- An 80 mm suction cup needs its flexible body, which holds the vacuum against cartons and oily panels.
- All heights run down from the top face, on the centre line.
- Above: a flat adapter face of 50 mm, or 45 mm on older grippers, with an 8 mm air bore and four M4 holes on a 34 mm circle. The screws are tightened to 0.5 N m, about 625 N each.
- Within the head: a steel disc, 60 mm across and 2.28 mm thick, underside at 4.5 mm. It has an 11 mm bore, four 4.5 mm screw holes and four 5 mm holes midway between them on the same circle.
- Screw heads, 7 mm across and 4 mm high, sit under the disc, inside the vacuum.
- It must close by 14 mm or more and tilt 5 degrees either way. Its rated load is 75 N, on a level face at a vacuum of 0.06 N/mm². With a safety factor of 4, it must hold 302 N before it lets go.
- Relaxed room: 48 mm high, 100 mm across.
- Yearly need: 10,000.

The joint to the adapter settles the top face. Every screw hole opens into the vacuum, so one bead has to surround them all. It is 46 mm across, 1 mm wide and 0.4 mm high, and lies over unbroken steel. It suits the 50 mm face but falls outside the 45 mm one. There the flat rubber must seal: 2,500 N over about 1,335 mm² is 1.9 N/mm², and this should be leak-tested.

The body is nitrile of 50 Shore A, for the oil, compression moulded round the disc. One fold of 85.1 mm keeps it to 35.9 mm high with the bead. Walls of 2.2 mm in the lower cone and a 1.3 mm pad leave 16.5 mm of stroke under the upper cone's 4.9 mm root.

The head is 9.5 mm thick. That gives counterbores 5 mm deep, so the screw heads end 1 mm inside the ceiling.

The model, in FreeCAD:

```python
"""Cup 80.

The origin is on the centre line at the steel disc's underside, 4.5 mm below the top face, and Z points up.
Heights in the tables and sections run up from the lip.
"""

import math

import FreeCAD as App
import Part
from FreeCAD import Vector

SIZES = (40, 50, 63, 80, 100, 125, 150)  # nominal sealing diameters


def by_size(*values):
    return dict(zip(SIZES, values))


class Mount:
    """The face that is screwed to the gripper's adapter."""

    def __init__(
        self,
        port_d,
        recess_d,
        lining,  # rubber between the port and the plate's bore
        holes,
        hole_d,  # in the rubber
        clearance_d,  # in the plate, to ISO 273 medium
        circle_d,
        counterbore_d,
        seat,  # top face to the screw heads' seat
    ):
        self.port_d = port_d
        self.recess_d = recess_d
        self.lining = lining
        self.holes = holes
        self.hole_d = hole_d
        self.clearance_d = clearance_d
        self.circle_d = circle_d
        self.counterbore_d = counterbore_d
        self.seat = seat


MOUNT_M3 = Mount(port_d=6, recess_d=11, lining=1, holes=3, hole_d=4, clearance_d=3.4, circle_d=18, counterbore_d=6.5, seat=3.5)
MOUNT_M4 = Mount(port_d=8, recess_d=15, lining=1.5, holes=4, hole_d=5, clearance_d=4.5, circle_d=34, counterbore_d=8, seat=4.5)
MOUNT_M5 = Mount(port_d=10, recess_d=20.5, lining=2, holes=4, hole_d=6, clearance_d=5.5, circle_d=40, counterbore_d=9.5, seat=6.5)
# the same face as MOUNT_M4, with plain M4 clearance holes
MOUNT_63 = Mount(port_d=8, recess_d=15, lining=1.5, holes=4, hole_d=4.5, clearance_d=4.5, circle_d=34, counterbore_d=8, seat=4.5)
MOUNT_150 = Mount(port_d=11, recess_d=21, lining=2, holes=4, hole_d=8, clearance_d=6.6, circle_d=40, counterbore_d=12, seat=7)
MOUNT = by_size(MOUNT_M3, MOUNT_M3, MOUNT_63, MOUNT_M4, MOUNT_M5, MOUNT_M5, MOUNT_150)
HEIGHT = by_size(20.5, 24, 31.5, 35.5, 45.5, 53, 64.5)
HEAD_D = by_size(30, 40.5, 51, 65, 81.5, 107, 111)
HEAD_EDGE_R = by_size(0.8, 1.5, 2, 1.5, 1.5, 3, 3)
HEAD_DRAFT = 3  # degrees
SHOULDER_Z = by_size(16.5, 19, 25, 28.5, 37, 44, 51.5)
SHOULDER_R = by_size(1.5, 2, 3, 3, 3, 5, 6)
FOLD_D = by_size(43.2, 54, 69, 85.1, 106.7, 136.5, 153)
FOLD_Z = by_size(9.8, 11.6, 16, 16.5, 22.5, 27.5, 31.5)
FOLD_R = by_size(1.2, 1.5, 1.8, 2, 2.5, 3, 3.5)
WAIST_Z = by_size(5.5, 6.5, 8.5, 9, 12.5, 15, 17.5)
LIP_D = by_size(41.4, 51.9, 67.5, 83, 104, 132.5, 154.5)
SEAL_D = by_size(40, 50, 65, 80, 100, 129, 150)  # where the tapering lip first meets the work
LIP_EDGE = 0.4  # height of the lip's rim
SEAM_W, SEAM_H = 0.4, 0.15
HEAD_SEAM_Z = {150: 61}
BEAD_D = by_size(26.5, 26.5, 44, 46, 55, 56, 60.5)
BEAD_W = by_size(0.8, 0.8, 1, 1, 1.2, 1.2, 1.8)
BEAD_H = by_size(0.3, 0.3, 0.4, 0.4, 0.5, 0.5, 0.6)
HEAD_T = by_size(7.5, 7.5, 10, 9.5, 11.5, 10, 10)  # top face to the ceiling
FREE_DEPTH = {s: HEIGHT[s] - HEAD_T[s] for s in SIZES}  # lip to ceiling
ROOT_WALL = by_size(3.7, 3.7, 4.8, 4.9, 5, 5, 5)  # of the upper cone, at the shoulder
FOLD_WALL = by_size(1.8, 2, 2.2, 2.4, 2.6, 2.8, 3)  # of the upper cone, at the fold
WAIST_BORE = by_size(28.4, 35.7, 45.5, 58.4, 68.6, 88.6, 103)
WALL = by_size(1.5, 1.8, 2, 2.2, 2.4, 2.8, 2.8)  # of the lower cone
BEND_R = by_size(0.5, 0.6, 0.7, 0.8, 1, 1.2, 1.4)  # at the fold and the waist
WAIST_WALL, WAIST_LAND, CEILING_R = 1.2, 0.6, 3  # in walls: across the waist, its bore's height, the ceiling's blend
GROOVED = (100, 125, 150)
GROOVE_D, GROOVE_W, GROOVE_H, GROOVE_R = 62, 5, 1.5, 0.5
PADS = 6
PAD_W = by_size(2.5, 3, 4, 5, 6.5, 7.5, 8.5)
PAD_H = by_size(0.8, 0.9, 1.1, 1.3, 1.5, 1.7, 1.9)
PAD_SPAN = (0.1, 0.8)  # shares of the lower cone's slope, from the fold inward
PLATE_D = by_size(28, 37, 48.5, 60, 79, 104, 108.5)
PLATE_T = by_size(1.9, 1.9, 2.28, 2.28, 3.42, 3.42, 4.76)  # stock gauges
KEYS = by_size(3, 3, 4, 4, 4, 12, 12)
KEY_D = by_size(3, 3, 5, 5, 6, 5, 6)
KEY_CIRCLE = by_size(18, 18, 34, 34, 40, 84, 84)
RESTS, REST_D = 12, 6
REST_CIRCLE = {100: 62, 125: 84, 150: 78}
HOLE_ANGLE = by_size(60, -10, 60, 43, 0, 27, 60)  # the first screw hole, from the waist's seam
PAD_ANGLE = 180 / PADS  # no pad lies on that seam
ACROSS, UP = Vector(1, 0, 0), Vector(0, 1, 0)  # in a half section


def seat_z(size):
    """Height of the screw seat, the pieces' origin, above the lip."""
    return HEIGHT[size] - MOUNT[size].seat


def section_plane(size):
    """Upright through the centre line, with its origin in the lip's plane."""
    return App.Placement(Vector(0, 0, -seat_z(size)), App.Rotation(Vector(1, 0, 0), 90))


def turned(vector, angle):
    """The vector turned in the section's plane, in degrees."""
    return App.Rotation(Vector(0, 0, 1), angle).multVec(vector)


def on_head(size, height):
    """The point of the head's drafted side at that height, in section."""
    return Vector(HEAD_D[size] / 2 + (HEIGHT[size] - height) * math.tan(math.radians(HEAD_DRAFT)), height, 0)


def fold_centre(size):
    """Centre of the fold's round nose, in section."""
    return Vector(FOLD_D[size] / 2 - SEAM_H - FOLD_R[size], FOLD_Z[size], 0)


def on_fold(size, point, side):
    """Where a cone from the point runs into the fold's round nose: side is 1 from below, -1 from above."""
    centre = fold_centre(size)
    reach = point - centre
    turn = side * math.degrees(math.acos(FOLD_R[size] / reach.Length))
    return centre + turned(reach.normalize(), turn) * FOLD_R[size]


def lower_cone(size):
    """The two ends of the lower cone's outer face in section: at the fold and at the waist."""
    waist = Vector(WAIST_BORE[size] / 2 + WAIST_WALL * WALL[size], WAIST_Z[size], 0)
    return on_fold(size, waist, 1), waist


def upper_cone(size):
    """The two ends of the upper cone's outer face in section: at the shoulder and at the fold."""
    shoulder = on_head(size, SHOULDER_Z[size])
    return shoulder, on_fold(size, shoulder, -1)


def roof(size):
    """The upper cone's inner face in section: a point under the shoulder, and its direction toward the fold."""
    shoulder, above = upper_cone(size)
    inward = turned((above - shoulder).normalize(), -90)
    root = shoulder + inward * ROOT_WALL[size]
    return root, (above + inward * FOLD_WALL[size] - root).normalize()


def crossing(point, way, other, other_way):
    """Where two lines of the section meet."""
    return point + way * ((other - point).cross(other_way).z / way.cross(other_way).z)


def path(*corners):
    """Edges from corner to corner, each given as a point and its fillet radius, 0 for a sharp one."""
    edges, last = [], corners[0][0]
    for (before, _), (point, radius), (after, _) in zip(corners, corners[1:], corners[2:]):
        if radius:
            back, ahead = (before - point).normalize(), (after - point).normalize()
            half = back.getAngle(ahead) / 2
            start = point + back * (radius / math.tan(half))
            middle = point + (back + ahead).normalize() * (radius / math.sin(half) - radius)
            end = point + ahead * (radius / math.tan(half))
            edges.append(Part.LineSegment(last, start).toShape())
            edges.append(Part.Arc(start, middle, end).toShape())
            last = end
        else:
            edges.append(Part.LineSegment(last, point).toShape())
            last = point
    edges.append(Part.LineSegment(last, corners[-1][0]).toShape())
    return edges


def nose_arc(size, start, end):
    """The part of the fold's round nose between two of its points."""
    centre = fold_centre(size)
    middle = centre + (start + end - centre * 2).normalize() * FOLD_R[size]
    return Part.Arc(start, middle, end).toShape()


def outer_section(size):
    """Half section of the outside: bead, head, upper cone, fold, lower cone, waist and lip."""
    top, step = on_head(size, HEIGHT[size]), []
    if size in HEAD_SEAM_Z:
        seam = on_head(size, HEAD_SEAM_Z[size])
        top, step = top - ACROSS * SEAM_H, [(seam - ACROSS * SEAM_H, 0), (seam, 0)]
    shoulder, above = upper_cone(size)
    below, waist = lower_cone(size)
    lip = LIP_D[size] / 2
    bead_in, bead_out = (Vector((BEAD_D[size] + side * BEAD_W[size]) / 2, top.y, 0) for side in (-1, 1))
    edges = path(
        (below, 0),
        (waist, BEND_R[size]),
        (Vector(lip, LIP_EDGE, 0), 0),
        (Vector(lip, 0, 0), 0),
        (Vector(0, 0, 0), 0),
        (Vector(0, top.y, 0), 0),
        (bead_in, 0),
    )
    edges.append(Part.Arc(bead_in, (bead_in + bead_out) * 0.5 + UP * BEAD_H[size], bead_out).toShape())
    edges += path((bead_out, 0), (top, HEAD_EDGE_R[size]), *step, (shoulder, SHOULDER_R[size]), (above, 0))
    # Seam round the fold
    centre = fold_centre(size)
    offset = FOLD_D[size] / 2 - SEAM_W / 2 - centre.x
    across = (offset**2 + FOLD_R[size] ** 2 - (SEAM_W / 2) ** 2) / (2 * offset)
    up = math.sqrt(FOLD_R[size] ** 2 - across**2)
    seam_top, seam_bottom = (centre + ACROSS * across + UP * (side * up) for side in (1, -1))
    edges.append(nose_arc(size, above, seam_top))
    edges.append(Part.Arc(seam_top, Vector(FOLD_D[size] / 2, FOLD_Z[size], 0), seam_bottom).toShape())
    edges.append(nose_arc(size, seam_bottom, below))
    return Part.Face(Part.Wire(edges))


def room_section(size):
    """Half section of the vacuum room: sealing edge, waist, fold and ceiling."""
    below, waist = lower_cone(size)
    slope = (below - waist).normalize()
    inner = waist + turned(slope, 90) * WALL[size]
    fold = crossing(inner, slope, *roof(size))
    over = crossing(inner, slope, ACROSS * (WAIST_BORE[size] / 2), UP)
    under = over - UP * (WAIST_LAND * WALL[size])
    ceiling = crossing(UP * FREE_DEPTH[size], ACROSS, *roof(size))
    groove = []
    if size in GROOVED:
        groove_in, groove_out = (GROOVE_D - GROOVE_W) / 2, (GROOVE_D + GROOVE_W) / 2
        groove = [
            (Vector(groove_out, ceiling.y, 0), 0),
            (Vector(groove_out, ceiling.y + GROOVE_H, 0), GROOVE_R),
            (Vector(groove_in, ceiling.y + GROOVE_H, 0), GROOVE_R),
            (Vector(groove_in, ceiling.y, 0), 0),
        ]
    edges = path(
        (Vector(0, 0, 0), 0),
        (Vector(SEAL_D[size] / 2, 0, 0), 0),
        (under, BEND_R[size]),
        (over, BEND_R[size]),
        (fold, BEND_R[size]),
        (ceiling, CEILING_R * WALL[size]),
        *groove,
        (Vector(0, ceiling.y, 0), 0),
        (Vector(0, 0, 0), 0),
    )
    return Part.Face(Part.Wire(edges))


def pad(size):
    """One spacer pad: a low round rib down the lower cone, cut off upright outside and level inside."""
    below, waist = lower_cone(size)
    start, end = (section_plane(size).multVec(below + (waist - below) * share) for share in PAD_SPAN)
    radius = PAD_W[size] ** 2 / (8 * PAD_H[size]) + PAD_H[size] / 2
    side = Vector(0, 1, 0)
    out = (end - start).cross(side).normalize()
    root = -PAD_H[size] / 2
    half_w = math.sqrt(radius**2 - (root - PAD_H[size] + radius) ** 2)
    left = start - side * half_w + out * root
    right = start + side * half_w + out * root
    arc = Part.Arc(left, start + out * PAD_H[size], right).toShape()
    chord = Part.LineSegment(right, left).toShape()
    rib = Part.Face(Part.Wire([arc, chord])).extrude(end - start)
    keep = Part.makeBox(start.x, 2 * PAD_W[size], start.z - end.z + PAD_H[size], Vector(0, -PAD_W[size], end.z))
    return rib.common(keep)


def revolved(size, section):
    section.Placement = section_plane(size)
    return section.revolve(Vector(0, 0, 0), Vector(0, 0, 1), 360)


def outside(size):
    """The cup's outer shape as one solid, with its pads."""
    body, rib = revolved(size, outer_section(size)), pad(size)
    ribs = [rib.rotated(Vector(0, 0, 0), Vector(0, 0, 1), PAD_ANGLE + i * 360 / PADS) for i in range(PADS)]
    return body.fuse(ribs).removeSplitter()


def polar_places(radius, count, first):
    angles = [math.radians(first + i * 360 / count) for i in range(count)]
    return [Vector(radius * math.cos(a), radius * math.sin(a), 0) for a in angles]


def screw_places(size):
    return polar_places(MOUNT[size].circle_d / 2, MOUNT[size].holes, HOLE_ANGLE[size])


def key_places(size):
    return polar_places(KEY_CIRCLE[size] / 2, KEYS[size], HOLE_ANGLE[size] + 180 / KEYS[size])


def rest_places(size):
    return polar_places(REST_CIRCLE[size] / 2, RESTS, HOLE_ANGLE[size])


def pins(places, diameter, bottom, height):
    """Upright cylinders at the places."""
    return [Part.makeCylinder(diameter / 2, height, place + Vector(0, 0, bottom)) for place in places]


def room(size):
    """The vacuum room as one solid."""
    return revolved(size, room_section(size))


def plate_bore(size):
    return MOUNT[size].port_d + 2 * MOUNT[size].lining


def plate(size):
    """The steel plate, which keeps the head flat and carries the load to the screws."""
    disc = Part.makeCylinder(PLATE_D[size] / 2, PLATE_T[size])
    holes = [Part.makeCylinder(plate_bore(size) / 2, PLATE_T[size])]
    holes += pins(screw_places(size), MOUNT[size].clearance_d, 0, PLATE_T[size])
    holes += pins(key_places(size), KEY_D[size], 0, PLATE_T[size])
    return disc.cut(holes)


size = 80

mount, skin, hollow, steel = MOUNT[size], outside(size), room(size), plate(size)
body = skin.cut(hollow)

# Port and screw holes
holes = [Part.makeCylinder(mount.port_d / 2, 2 * HEAD_T[size], Vector(0, 0, -HEAD_T[size]))]
holes += pins(screw_places(size), mount.hole_d, -HEAD_T[size], 2 * HEAD_T[size])
body = body.cut(holes)

# Counterbores and rest holes, from the suction side up to the plate
counterbores = pins(screw_places(size), mount.counterbore_d, -HEAD_T[size], HEAD_T[size])
if size in REST_CIRCLE:
    counterbores += pins(rest_places(size), REST_D, -HEAD_T[size], HEAD_T[size])
body = body.cut(counterbores)

# Recess round the port, from the top face down to the plate
body = body.cut(Part.makeCylinder(mount.recess_d / 2, mount.seat, Vector(0, 0, PLATE_T[size])))
body = body.cut(steel)

result = body.removeSplitter()
Part.show(result)
```
